Two bowls for a dog hang from a holder that slides on this post and is clamped at any height. Heights here are from the post's lower end, which sits 31 mm above the floor on a 25.4 x 12.7 mm tube, laid flat, with an 18 mm square hole in its top wall.

- A 17.46 mm square nut must be held in the lower end, 14.8 mm of it inside.
- A sleeve and a collar with 23 mm square bores, coated like the post, slide over it from the top.
- Clamp screws press on the middle of the front face, the larger with 940 N.
- The collar's top edge is 32 mm above the bowls' rims, which must reach 540 mm above the floor.

A paw loads the post with 14.6 N m sideways. The carton takes 700 mm. We build 30,000 a year.

A square tube guides the sleeve and keeps it from turning with no key or groove. I use 22.2 mm square tube in S355. In a 23 mm bore it has 0.78 mm of play, enough for a coat on both parts.

The wall is 2.1 mm because the clamp screws push on the middle of a face; at that thickness it is nine times as stiff as a 1 mm wall. It also leaves an 18.0 mm bore, a close fit for the nut, with 0.56 mm to spare. The seam bead inside welded tube can stand higher than that and keep the nut out, so the tube must be ordered with its inside bead trimmed to 0.25 mm at most. Bending is mild, about 20 MPa at the weld holes.

The post is sawn square to 606 mm, since its end is the seat that sets it upright. The rims then reach 605 mm with the collar fully on, and the post still fits the carton. Four 6 mm holes, one in each wall and 9 mm up, take plug welds that hold the nut.

The part in FreeCAD (millimetres):

```python
"""Post."""

import FreeCAD as App
import Part
from FreeCAD import Vector

TUBE = 22.225
POST_LENGTH, POST_R = 606, 3
POST_WALL = 2.1  # 14 gauge: bears the tips of the clamp screws without denting
WELD_HOLE, WELD_UP = 6, 9  # plug welds fill these holes and hold the post nut; no bead is drawn


def rounded_bar(width, height, radius, length):
    bar = Part.makeBox(width, height, length, Vector(-width / 2, -height / 2, 0))
    upright = [e for e in bar.Edges if abs(e.tangentAt(e.FirstParameter).z) > 0.99]
    return bar.makeFillet(radius, upright)


def tube(width, height, wall, radius, length):
    bore = rounded_bar(width - 2 * wall, height - 2 * wall, radius - wall, length)
    return rounded_bar(width, height, radius, length).cut(bore)


post = tube(TUBE, TUBE, POST_WALL, POST_R, POST_LENGTH)
for axis in (Vector(0, 1, 0), Vector(1, 0, 0)):
    start = Vector(0, 0, WELD_UP) - axis * TUBE
    post = post.cut(Part.makeCylinder(WELD_HOLE / 2, 2 * TUBE, start, axis))

result = post
Part.show(result)
```
